Design the door that closes the battery bay in the side skirt of an outdoor delivery vehicle; 400 a year. From the centre of the opening, which is 869 x 288 mm with 12 mm corners: two hinges, 60 mm long with 8 mm knuckles, have their pins 142.5 mm up and 280 mm to each side, in the skirt's outer face, and their lower leaves, which have no holes, are glued to the door's back. A cam lock, 19.2 mm across with flats at 16.2, sits 94 mm down. A stop bar lies behind the lower edge, 1.5 mm behind the outer face. The door must shut flush, and the hinges' combined friction of 2.4 Nm must hold it open at 90°.

Weight decides the material. At 863 x 282 x 1.5 mm a 5052 sheet weighs 0.98 kg, and with the lock it pulls on the open hinges with about 1.5 Nm, inside their 2.4. In steel the sheet alone would pull with 4 Nm, and the door would fall shut.

The 1.5 mm thickness also brings the outer face flush when the door rests on its stop bar. The outline leaves 3 mm all round, and 9 mm corners keep that gap constant.

A flat sheet this large would drum and flex, so a recess of 620 x 148 mm is pressed 8 mm deep. Its walls slope at 45° and its corners are rounded in plan, which eases the draw. It ends about 10 mm above the lock's hole, which leaves the lock a flat seat. Where the walls meet the face and the floor, the sheet could crack in sharp edges, so these bends have an inside radius of 3 mm, twice the sheet's thickness. At the rim that takes 2 of the 10 mm above the lock's hole, and the lock's head needs less than 5.

The blank is laser-cut and pressed, then trimmed and pierced. Two notches in the upper edge, 62 mm long and 3.5 mm deep, clear the hinge knuckles.

The model, in build123d:

```python
"""Hatch."""

import math
from build123d import *

SIDES = (-1, 1)  # left, right
SKIN = 1.5
GAP = 3
HATCH = (863, 282)
HATCH_Z = 453
RECESS, RECESS_DEEP = (620, 148), 8
RECESS_BEND = 3  # inside radius where the recess's walls meet the face and the floor
LOCK_Z = 359
LOCK_HOLE = 19.2
LOCK_FLATS = 16.2
HINGE_X = 280
HINGE_L = 60
HINGE_D = 8


def outline(points):
    """A face through corners (x, y) or (x, y, radius)."""
    edges, runs = [], []
    for before, corner, after in zip(points[-1:] + points[:-1], points, points[1:] + points[:1]):
        p = Vector(*corner[:2])
        a, b = (Vector(*before[:2]) - p).normalized(), (Vector(*after[:2]) - p).normalized()
        radius, half = corner[2] if len(corner) > 2 else 0, math.acos(max(-1, min(1, a.dot(b)))) / 2
        reach = radius / math.tan(half)
        runs.append((p + a * reach, p + (a + b).normalized() * (radius / math.sin(half) - radius) if radius else None, p + b * reach))
    for (start, middle, end), following in zip(runs, runs[1:] + runs[:1]):
        edges += [Edge.make_three_point_arc(start, middle, end)] if middle is not None else []
        edges += [Edge.make_line(end, following[0])] if (following[0] - end).length > 1e-6 else []
    face = Face(Wire(edges))
    return face if face.normal_at().Z > 0 else -face


def prism(face, plane, start, end, mode=Mode.ADD):
    """Extrudes a face that is drawn on a plane, from start to end along the plane's normal."""
    extrude(plane.offset(start) * face, amount=end - start, dir=plane.z_dir, mode=mode)


def rounded(w, h, r, x=0, y=0):
    return outline([(x - w / 2, y - h / 2, r), (x + w / 2, y - h / 2, r), (x + w / 2, y + h / 2, r), (x - w / 2, y + h / 2, r)])


def hatch_recess(below):
    """The pressed recess, as the room above a skin that lies so far below the hatch's face."""
    grow = below * math.tan(math.pi / 8)
    with BuildPart() as room:
        for z, inset in ((-below, 0), (-below - RECESS_DEEP, RECESS_DEEP)):
            with BuildSketch(Plane.XY.offset(z)):
                RectangleRounded(RECESS[0] + 2 * (grow - inset), RECESS[1] + 2 * (grow - inset), 20 + grow - inset)
        loft(ruled=True)
    return room.part


def recess_edges(part, *levels):
    """The edges of the recess's rim and floor that lie at these heights."""
    def lies(p):
        return abs(p.X) < RECESS[0] / 2 + SKIN and abs(p.Y) < RECESS[1] / 2 + SKIN and min(abs(p.Z - z) for z in levels) < 0.01

    return [edge for edge in part.edges() if lies(edge @ 0.5)]


def hatch_blank():
    notches = [rounded(HINGE_L + 2, HINGE_D + 2, 1, k * HINGE_X, HATCH[1] / 2 + GAP / 2) for k in SIDES]
    return (rounded(*HATCH, 9) - notches).faces()[0]


def lock_hole(y=0, play=0):
    """Round with two flats, which keep the lock from turning."""
    return (Pos(0, y) * Face(Wire.make_circle((LOCK_HOLE - play) / 2)) & rounded(LOCK_FLATS - play, 2 * LOCK_HOLE, 0, 0, y)).faces()[0]


outer, inner = hatch_recess(SKIN), hatch_recess(0)
with BuildPart() as hatch:
    prism(hatch_blank(), Plane.XY, -SKIN, 0)
    add(outer)
    add(inner, mode=Mode.SUBTRACT)
    fillet(recess_edges(hatch, 0, -RECESS_DEEP - SKIN), RECESS_BEND + SKIN)  # outside of the bends
    fillet(recess_edges(hatch, -SKIN, -RECESS_DEEP), RECESS_BEND)  # inside of the bends
    prism(lock_hole(LOCK_Z - HATCH_Z), Plane.XY, -SKIN, 0, Mode.SUBTRACT)

result = hatch.part
```
